Twelve turns of a handwheel must swing a valve disc through 90°, and the disc must stay where it is left. This shaft links the handwheel to the worm wheel. Positions run along the shaft from the point nearest the wheel's axis, handwheel side negative.

- Wheel: 48 teeth, module 3, 20° pressure angle, right-hand, pitch radius 72.2 mm, profile shifted outward 3 mm, axis 95 mm away. Rim radius 78.2 mm.
- Thrust bearings 51105 (25 × 42 × 11 mm): inner faces at ±47.
- Bushes: 25 mm bore from −79.5 to −59.5; 20 mm bore from 58.5 to 78.5, in a hole ending at 80.
- Lip seal: 25 mm, from −96.5 to −89.5.
- Handwheel: 20 H7 hub from −141 to −169, key 6 × 6 × 20, M8 end screw.

Torque is 47.5 N m, end thrust 10.5 kN either way. The gearbox is greased; the handwheel end stands in rain, −10 to 80 °C. 600 a year.

For 48:1 in twelve turns the worm has a single start. It is turned and thread-cut from C45 bar. Each stretch of thread slides far more often than any one wheel tooth, so the worm is induction-hardened and its flanks polished. Zinc protects the bare end.

- **Thread:** the wheel's pitch sets a lead of 2π × 72.2 / 48 = 9.45 mm. The centres leave a pitch radius of 95 − 72.2 − 3 = 19.8 mm, so the lead angle is 4.35°. That is below the friction angle of about 8°, and the worm holds the disc.
- **Length:** the rim overlaps the thread over about 57 mm; the worm is 64 mm long with its bevelled ends.
- **Collars:** 35 mm across, the least shaft shoulder that a 51105 asks for. Collars of 33.5 mm, the bearings' ball circle, would miss that by 1.5 mm and back the washers only to the middle of the balls' track. The wheel's rim clears the collars by nearly 11 mm.
- **Necks:** 31.5 mm, just under the thread's 32.1 mm root, so the cutting tool runs out freely.
- **Handwheel seat:** 27.5 mm long in a 28 mm hub, so the end screw clamps the hub.

The part in build123d (millimetres):

```python
"""Worm shaft. A single right-hand start; z = 0 in the middle of the worm, the handwheel toward -z."""

import math
from build123d import *

TRAVEL = 90
AJAR = 6  # the disc is shipped this far open
HUB_PLAY = 0.03
MODULE, TEETH, SHIFT, LEAD_ANGLE, PRESSURE_ANGLE, BACKLASH = 3, 48, 1, 4.35, 20, 0.25
CENTRES = 95
WORM_L = 64
WORM_BEVEL = 4
WORM_NECK_D, WORM_NECK_TO = 31.5, 40.5  # the thread's run-out
WORM_COLLAR_D, WORM_COLLAR_W = 35, 3  # the least shoulder that a 51105 asks for; it passes the wheel's rim
WORM_SHOULDER = 47
WORM_END = 78
TAIL_D = 20
THRUST_H = 11  # height
SHAFT_D = 25
SHAFT_SHOULDER = -141
HUB_L = 28
SPOKE_ANGLE = 150
HUB_BORE, HUB_KEY, HUB_KEY_DEPTHS = 20, (6, 6, 20), (3.5, 2.8)  # DIN 6885
TAPPED = {"plate": 8, "stud": 19, "bottom": 16, "ring": 21.5, "plug": 18.5, "cover": 16, "end": 16, "indicator": 14, "hub": 20}  # depths
WHEEL_PITCH_R = MODULE * TEETH / 2 / math.cos(math.radians(LEAD_ANGLE))
WORM_PITCH_R = CENTRES - WHEEL_PITCH_R - SHIFT * MODULE
WORM_LEAD = 2 * math.pi * WHEEL_PITCH_R / TEETH
WORM_TIP_R, WORM_ROOT_R = WORM_PITCH_R + MODULE, WORM_PITCH_R - 1.25 * MODULE
WORM_JOURNAL_R, WORM_TAIL_R, HUB_SEAT_R = (SHAFT_D - HUB_PLAY) / 2, (TAIL_D - HUB_PLAY) / 2, (HUB_BORE - HUB_PLAY) / 2
SHAFT_END = SHAFT_SHOULDER - HUB_L + 0.5  # just inside the hub, so that the screw clamps it
THREAD_START = WORM_LEAD * ((SPOKE_ANGLE + (AJAR - TRAVEL / 2) * TEETH) % 360) / 360  # where the worm's groove passes the keyway's side
THRUST_MIDDLE, THRUST_SEAT = WORM_SHOULDER + THRUST_H / 2, WORM_SHOULDER + THRUST_H
HUB_MIDDLE = SHAFT_SHOULDER - HUB_L / 2
UP = (Align.CENTER, Align.CENTER, Align.MIN)


def outline(points, plane=Plane.XZ):
    """A closed sketch through (u, v) corners; a third number rounds that corner."""
    with BuildSketch() as sketch:
        with BuildLine():
            Polyline(*[p[:2] for p in points], close=True)
        make_face()
        for u, v, radius in (p for p in points if len(p) == 3):
            fillet(sketch.vertices().sort_by_distance((u, v, 0))[0], radius)
    return plane * sketch.sketch


def worm_half_gap(r):
    """Half the width of the worm's groove at that radius."""
    return WORM_LEAD / 4 + BACKLASH / 2 + (r - WORM_PITCH_R) * math.tan(math.radians(PRESSURE_ANGLE))


tip, neck, collar, journal, seat, end = WORM_TIP_R, WORM_NECK_D / 2, WORM_COLLAR_D / 2, WORM_JOURNAL_R, HUB_SEAT_R, SHAFT_END
half_gap = [(r, worm_half_gap(r)) for r in (WORM_ROOT_R, tip + 0.5)]
groove = sweep(outline([*half_gap, *[(r, -z) for r, z in half_gap[::-1]]]), Helix(WORM_LEAD, WORM_LEAD, WORM_PITCH_R), is_frenet=True)
turns = math.ceil(WORM_L / 2 / WORM_LEAD)
with BuildPart() as shaft:
    worm = [(tip, WORM_L / 2 - WORM_BEVEL), (neck, WORM_L / 2), (neck, WORM_NECK_TO), (collar, WORM_SHOULDER - WORM_COLLAR_W),
            (collar, WORM_SHOULDER), (SHAFT_D / 2, WORM_SHOULDER, 0.5), (SHAFT_D / 2, THRUST_MIDDLE)]
    tail = [(WORM_TAIL_R, THRUST_SEAT - 1, 2), (WORM_TAIL_R, WORM_END - 1), (WORM_TAIL_R - 1, WORM_END), (0, WORM_END)]
    revolve(outline([(0, end), (seat - 1, end), (seat, end + 1), (seat, SHAFT_SHOULDER, 0.5), (journal - 0.5, SHAFT_SHOULDER), (journal, SHAFT_SHOULDER + 1.5),
                     (journal, -THRUST_MIDDLE - 1), *[(p[0], -p[1], *p[2:]) for p in worm[::-1]], *worm, *tail], Plane.YZ), Axis.Z)
    for turn in range(-turns, turns):
        with Locations((0, 0, THREAD_START + turn * WORM_LEAD)):
            add(groove, mode=Mode.SUBTRACT)
    with BuildSketch(Plane((HUB_BORE / 2 - HUB_KEY_DEPTHS[0], 0, HUB_MIDDLE), (0, 0, 1), (1, 0, 0))):
        SlotOverall(HUB_KEY[2], HUB_KEY[0])
    extrude(amount=HUB_KEY[1], mode=Mode.SUBTRACT)
    with Locations((0, 0, end)):
        Cylinder(8 / 2, TAPPED["hub"], align=UP, mode=Mode.SUBTRACT)

result = shaft.part
```
